The round head of a surgical light hangs from one swivel boss at its edge. This part carries everything else in the head from that boss. Positions are from the head's centre, with the boss at 90 degrees.

- Boss: a flat from 208 to 230 mm out, with two M6 threads 38 mm apart at 219 mm.
- Light unit and heat ring: sandwiched at the centre, 84 mm across, by four M5 screws on a 69 mm circle, at 0, 90, 180 and 270 degrees. An M8 screw at the centre holds the handle.
- Rim: six M4 screws at 212 mm radius, at 18, 79, 101, 162, 234 and 306 degrees.
- Terminal block: one M4 screw at 150 mm toward the boss.
- Seats: the boss's flat, the light unit's back and the rim's posts end in one plane. The heat ring and the terminal block sit on the part's other face.
- Load: 104 N at the centre, square to the head's face.
- The boss side is heavy about the tilt axis, which lies 35 mm from the centre toward the boss. The part's own weight should counter that.
- Free radius: 243 mm. 600 a year.

All the fixings face the same way, so one flat plate can reach them. I cut it by laser from 8 mm 6061-T6, then drill it and tap the terminal's M4.

The main strip, 58 mm wide, runs from the centre to the boss. At the boss's edge the load makes 104 × 0.208 = 22 Nm, and on a section modulus of 58 × 8² / 6 = 619 mm³ that is 35 MPa, which leaves plenty for knocks. A 90 mm disc at the centre backs the heat ring.

The rim hangs on spokes 20 mm wide, and a short crossbar by the boss takes the two screws nearest to it. Between the two far spokes I leave the plate solid from 95 mm outward. That fan weighs about 0.47 kg some 190 mm beyond the tilt axis, so it puts nearly 0.9 Nm against the heavy boss side without adding a part. The inner corners are rounded by 4 mm, except the two where the fan's outer edge meets the far spokes, which stay sharp.

The part in FreeCAD (millimetres):

```python
"""Spine. From the boss to the middle of the head, with spokes that carry the rim; a fan between the far two counters the heavy boss side."""

from math import cos, hypot, radians, sin

import FreeCAD as App
import Part
from FreeCAD import Vector

HUB_TUBE = 25
SHIM = 1
LOWER_DROP = 259
HEAD_UP = 35
RIM_POST_R = 212
RIM_POST_AT = (79, 101, 162, 234, 306, 18)
RIM_HOLE = 5
BOSS_L = 60
BOSS_FLAT_L = 22
SPINE_T = 8
SPINE_W = 58
SPINE_SCREW_X = 19
RING_D = 84
RING_PCD = 69
SPOKE_W = 20
FAN_Y = -95
TERMINAL_Y = 150


def polar(r, angle):
    return Vector(r * cos(radians(angle)), r * sin(radians(angle)), 0)


def slot(start, end):
    along = (end - start).normalize() * (SPOKE_W / 2)
    side = Vector(-along.y, along.x, 0)
    outline = Part.Wire([
        Part.LineSegment(start - side, end - side).toShape(),
        Part.Arc(end - side, end + along, end + side).toShape(),
        Part.LineSegment(end + side, start + side).toShape(),
        Part.Arc(start + side, start - along, start - side).toShape(),
    ])
    return Part.Face(outline).extrude(Vector(0, 0, SPINE_T))


BOSS_FACE = LOWER_DROP + HEAD_UP - HUB_TUBE - SHIM
SPINE_SCREW_Y = BOSS_FACE - BOSS_L + BOSS_FLAT_L / 2
RIM_POSTS = [polar(RIM_POST_R, at) for at in RIM_POST_AT]
RING_SCREWS = [polar(RING_PCD / 2, 90 * k) for k in range(4)]

left, right = RIM_POSTS[3:5]
fan_x = right.x * FAN_Y / right.y
fan_arc = Part.Arc(left, Vector(0, -RIM_POST_R, 0), right).toShape()
fan_sides = Part.makePolygon([right, Vector(fan_x, FAN_Y, 0), Vector(-fan_x, FAN_Y, 0), left])
fan = Part.Face(Part.Wire([fan_arc] + fan_sides.Edges)).extrude(Vector(0, 0, SPINE_T))
ring = Part.makeCylinder(RING_D / 2 + 3, SPINE_T).rotated(Vector(0, 0, 0), Vector(0, 0, 1), 90)
bar = Part.makeBox(SPINE_W, SPINE_SCREW_Y + BOSS_FLAT_L / 2 - 0.5, SPINE_T, Vector(-SPINE_W / 2, 0, 0))
crossbar = slot(RIM_POSTS[1], RIM_POSTS[0])

spine = ring.fuse(bar).fuse(crossbar)
for post in RIM_POSTS[2:]:
    spine = spine.fuse(slot(Vector(0, 0, 0), post))
spine = spine.fuse(fan).removeSplitter()


def is_inner_corner(edge):
    c = edge.CenterOfMass
    upright = abs(c.z - SPINE_T / 2) < 0.01
    return upright and (hypot(c.x, c.y) < RIM_POST_R * 0.6 or abs(abs(c.x) - SPINE_W / 2) < 0.01)


spine = spine.makeFillet(4, [edge for edge in spine.Edges if is_inner_corner(edge)])

for d, places in (
    (9, [Vector(0, 0, 0)]),
    (6, RING_SCREWS),
    (6.6, [Vector(x, SPINE_SCREW_Y, 0) for x in (-SPINE_SCREW_X, SPINE_SCREW_X)]),
    (RIM_HOLE, RIM_POSTS),
    (4, [Vector(0, TERMINAL_Y, 0)]),
):
    for place in places:
        spine = spine.cut(Part.makeCylinder(d / 2, SPINE_T + 2, place - Vector(0, 0, 1)))

result = spine
Part.show(result)
```
